At the outer end of a fast robot arm, this piece joins the arm's carbon tube to the two ball studs that carry the forearm rods. Datum: the tube's axis and its end face.

- Tube: 68 mm outside, 63 inside, with a 4 mm pin hole 13 mm back from its end, on the side away from the balls.
- Ball centres: 5 mm beyond the tube's end, 39 mm below its axis, 60 mm to each side.
- Studs: M8, with a 14 mm collar whose seat is 37.5 mm from the ball's centre. The thread engages from 7 to 19 mm below the seat. Tightened to 16 N·m.
- Each ball takes up to 560 N from its rod, push or pull.
- The rods' ends, 23 mm thick at the ball and 21 mm from 26 mm beyond its centre, and a 13 mm spring between them, 36 mm along the rods from the balls' centres, swing up to 60° sideways close by.
- It moves at up to 10 g, so keep it light. Splashes.
- 450 a year.

The studs' seats must be square and in line, so the cap is milled from a 6061 block, then spot-faced and tapped; it is black anodised against splashes.

The studs set the lug's width: 120 less twice 37.5 is 45 mm. Each M8 thread is 21 deep, and the drilled holes under them run on until they meet. The lug's outer lower edge is rounded to 10 mm, which clears rod ends and spring at full swing.

The tube is bonded into a 68.2 mm bore, 20 deep. Two rods at 560 N, one pushing and one pulling 60 mm to either side, twist it with 67 N·m at most: 67,000 / 34 over 4270 mm² is 0.5 MPa in the glue. The 4 mm pin sets the tube's angle.

The cap is 76 mm across, which leaves a 3.9 mm wall. Beyond the tube a 56 mm pocket takes out weight and leaves a 4 mm floor that closes the end.

The model, in build123d:

```python
"""Elbow cap. z runs along the tube from the cap's mouth; the lug hangs toward y."""

import functools
from build123d import *

ARM_L, ARM_DROP = 398, 39  # the balls' centres: along the tube from the arm's shoulder axis, as ELBOW_START is for the cap's mouth, and below the tube's axis
PITCH = {3: 0.5, 4: 0.7, 5: 0.8, 6: 1, 8: 1.25, 15: 1, 20: 2.5, 32: 1.5}
TAP_DRILL = {3: 2.5, 4: 3.3, 5: 4.2, 6: 5, 8: 6.8, 20: 17.5, 32: 30.5}
RUN_OUT = 2.5  # pitches of drilled hole under a blind thread
LEAD = 0.5  # lead-in chamfers
GLUE_GAP = 0.2  # on the diameter
PRESS = 0.02  # a pressed pin's hole is reamed so much under size
TUBE_D = 68
ELBOW_D, ELBOW_L, ELBOW_START, LUG_W, LUG_L, LUG_DROP, LUG_BLEND = 76, 34, 373, 45, 22, 48, 12
LUG_ROUND = 10  # lets the rods' ends and the spring swing 60 degrees
ELBOW_LAP, ELBOW_POCKET_D, ELBOW_FLOOR = 20, 56, 4
TUBE_PIN_D = 4
ELBOW_PIN_Z = 7
COLLAR_L = 6
STUD_HOLE = 21
SPOT_FACE_D = 15
UP = (Align.CENTER, Align.CENTER, Align.MIN)
DOWN = (Align.CENTER, Align.CENTER, Align.MAX)


def chamfered(points):
    """An outline of (r, z); a third number chamfers that corner."""
    out = []
    for before, point, after in zip(points[-1:] + points, points, points[1:] + points[:1]):
        here = Vector(*point[:2])
        legs = [here + (Vector(*other[:2]) - here).normalized() * point[2] for other in (before, after)] if len(point) > 2 else [here]
        out += [(round(p.X, 4), round(p.Y, 4)) for p in legs]
    return out


def half_section(points):
    """The sketch that a turned piece is revolved from."""
    return Face(Wire.make_polygon([(r, 0, z) for r, z in chamfered(points)]))


@functools.cache
def tapped(size, depth):
    """A blind thread down from z = 0, with the drilled hole under it."""
    with BuildPart() as hole:
        Cylinder(size / 2, depth, align=DOWN)
        Cylinder(TAP_DRILL[size] / 2, depth + RUN_OUT * PITCH[size], align=DOWN)
    return hole.part


ELBOW_PIN = Pos(0, 0, ELBOW_PIN_Z) * Rot(90, 0, 0)


def elbow_outline():
    with BuildSketch() as outline:
        Circle(ELBOW_D / 2)
        with Locations((0, LUG_DROP / 2)):
            Rectangle(LUG_W, LUG_DROP)
        fillet(outline.vertices().filter_by_position(Axis.Y, 1, LUG_DROP - 1), LUG_BLEND)
        fillet(outline.vertices().group_by(Axis.Y)[-1], 1)
    return outline.sketch


ELBOW_STUDS = [Pos(s * LUG_W / 2, ARM_DROP, ARM_L - ELBOW_START) * Rot(0, s * 90, 0) for s in (1, -1)]

with BuildPart() as cap:
    extrude(Pos(0, 0, ELBOW_L - LUG_L) * elbow_outline(), amount=LUG_L)
    chamfer(cap.faces().sort_by(Axis.Z)[-1].edges(), LEAD)
    with BuildSketch(Plane.YZ):
        with Locations((LUG_DROP - LUG_ROUND, ELBOW_L - LUG_ROUND)):
            Rectangle(2 * LUG_ROUND, 2 * LUG_ROUND, align=Align.MIN)
            Circle(LUG_ROUND, mode=Mode.SUBTRACT)
    extrude(amount=LUG_W, both=True, mode=Mode.SUBTRACT)
    Cylinder(ELBOW_D / 2, ELBOW_L - LUG_L, align=UP)
    bore = (TUBE_D + GLUE_GAP) / 2
    revolve(half_section([(0, 0), (bore + LEAD, 0), (bore, LEAD), (bore, ELBOW_LAP), (ELBOW_POCKET_D / 2, ELBOW_LAP), (ELBOW_POCKET_D / 2, ELBOW_L - ELBOW_FLOOR), (0, ELBOW_L - ELBOW_FLOOR)]), Axis.Z, mode=Mode.SUBTRACT)
    with Locations(*ELBOW_STUDS):
        Cylinder(SPOT_FACE_D / 2, COLLAR_L, align=UP, mode=Mode.SUBTRACT)
        add(tapped(8, STUD_HOLE), mode=Mode.SUBTRACT)
    with Locations(ELBOW_PIN):
        Cylinder((TUBE_PIN_D - PRESS) / 2, ELBOW_D, align=UP, mode=Mode.SUBTRACT)

result = cap.part
```
